- Front of a small desk drawer that slides in a bay 240 mm wide and 58 mm high.
- Gaps: 0.5 to 1 mm a side, and enough above for the wood to swell.
- Drawer sides: 8 mm thick and as high as the front. Their ends must not show from the front.
- Drawer bottom: a 4 mm panel, its underside 5 mm above the drawer's lower edge, reaching 3.5 mm into the front.
- A turned knob with an M3 thread and a 9.5 mm base sits in the middle of the face.
- The drawer holds 20 N of papers and is pulled only by the knob.
- Rooms at 35 to 60% relative humidity. Painted furniture.
- 720 a year.

The front is planed pine with its grain running across the drawer, so only the height changes with the seasons. At 56.5 mm high it swells about 0.6 mm, and the bay leaves 1.5 mm. Its 238.5 mm width leaves 0.75 mm a side.

It is 18 mm thick. Rebates 8 mm wide and 8 mm deep at the back of each end take the drawer sides, and the remaining 10 mm covers their ends. A rebate can be routed from one face and glues up without fitting by hand, which matters at 720 a year.

A groove 4.2 mm wide and 4 mm deep takes the bottom. It runs straight out into the rebates, where the sides hide it.

A 3.4 mm hole through the centre takes the knob's screw from inside. The front edges are rounded to 1.5 mm so that the paint holds on them.

The model, in CadQuery:

```python
"""Wide front."""

import cadquery as cq

FIT = 0.2  # a housing is so much wider than its board
BOARD = 20
THIN_PLY = 4
EDGE = 1.5
OPENING = 465
GAP = 1
FACE = OPENING - GAP
KNOB_HOLE = 3.4
DESK_IN = FACE - BOARD
ROW = 58
PARTITION = 10
CUPBOARD, NARROW = 79, 105
WALL_X = CUPBOARD + PARTITION / 2
PARTITION_X = WALL_X + PARTITION + NARROW
WIDE = DESK_IN - PARTITION_X - PARTITION / 2
SMALL_GAP = 0.75
SMALL_H = ROW - 1.5
SMALL_FRONT = 18
SMALL_WALL = 8
SMALL_REBATE, SMALL_GROOVE, SMALL_GROOVE_Z = 8, 4, 5
HANDS = (-1, 1)


def small_end(bay, thick):
    """A front or a back, rebated for the sides and grooved for the bottom."""
    half = bay / 2 - SMALL_GAP
    groove = (
        cq.Workplane("YZ")
        .center(thick - SMALL_GROOVE / 2, SMALL_GROOVE_Z + THIN_PLY / 2)
        .rect(SMALL_GROOVE, THIN_PLY + FIT)
        .extrude(bay / 2, both=True)
    )
    return (
        cq.Workplane("XY")
        .box(2 * half, thick, SMALL_H, centered=(True, False, False))
        .pushPoints([(s * (half - SMALL_WALL / 2), thick - SMALL_REBATE / 2) for s in HANDS])
        .rect(SMALL_WALL, SMALL_REBATE)
        .cutBlind(SMALL_H)
        .cut(groove)
    )


bay = WIDE

front = (
    small_end(bay, SMALL_FRONT)
    .faces("<Y")
    .edges()
    .fillet(EDGE)
    .faces("<Y")
    .workplane(origin=(0, 0, SMALL_H / 2))
    .hole(KNOB_HOLE)
)

result = front
```
